A servo rotor needs metal at each end that can be drilled away to balance it. One ring sits against each end face of the magnet stack.

- Shaft seat 20.02 mm; both rings are pressed on from the rear
- The front ring fills a 3 mm space between the stack and a shaft collar 23 mm across
- A thin sleeve, 36.6 mm inside, slides over the rings and magnets afterwards and overlaps each ring by 2.1 mm
- The ring touches the magnets' ends and must not short their field
- Correction of up to 4 g mm at each end, drilled from the outer face
- 5,000 rpm; 40,000 rings a year

Steel would lead the magnets' flux from pole to pole across their ends, so the ring is aluminium 6061-T6, turned from bar and parted off.

It is 3 mm thick to fill the space at the collar, and its 20 mm bore presses on the shaft. The outside is 35.8 mm, which leaves 0.4 mm a side under the sleeve for adhesive.

The face is wide enough to drill outside the collar. A flat-bottomed 4 mm hole 2 mm deep on a 15 mm radius removes 0.07 g, or 1 g mm. Six of them 20° apart correct about 5 g mm, above the 4 asked for, and leave 1 mm of metal over the magnets. They are cut with an end mill or a flat-ended drill: a common 118° drill has a point 1.2 mm long, which would reach 3.2 mm deep and break through the ring to the core and magnets.

A 0.5 mm chamfer in the bore starts the rear ring on the shaft. Another on the outer rim leads the sleeve on.

The part in CadQuery (millimetres):

```python
"""Balance ring."""

import cadquery as cq

LEAD_IN = 0.5
CORE_BORE = 20
RING_D = 35.8
RING_T = 3

balance_ring = (
    cq.Workplane("XY")
    .circle(RING_D / 2)
    .circle(CORE_BORE / 2)
    .extrude(RING_T)
)

# Lead-ins: the rim at the top, the bore at the bottom
balance_ring = balance_ring.faces(">Z").edges(cq.selectors.RadiusNthSelector(-1)).chamfer(LEAD_IN)
balance_ring = balance_ring.faces("<Z").edges(cq.selectors.RadiusNthSelector(0)).chamfer(LEAD_IN)

result = balance_ring
```
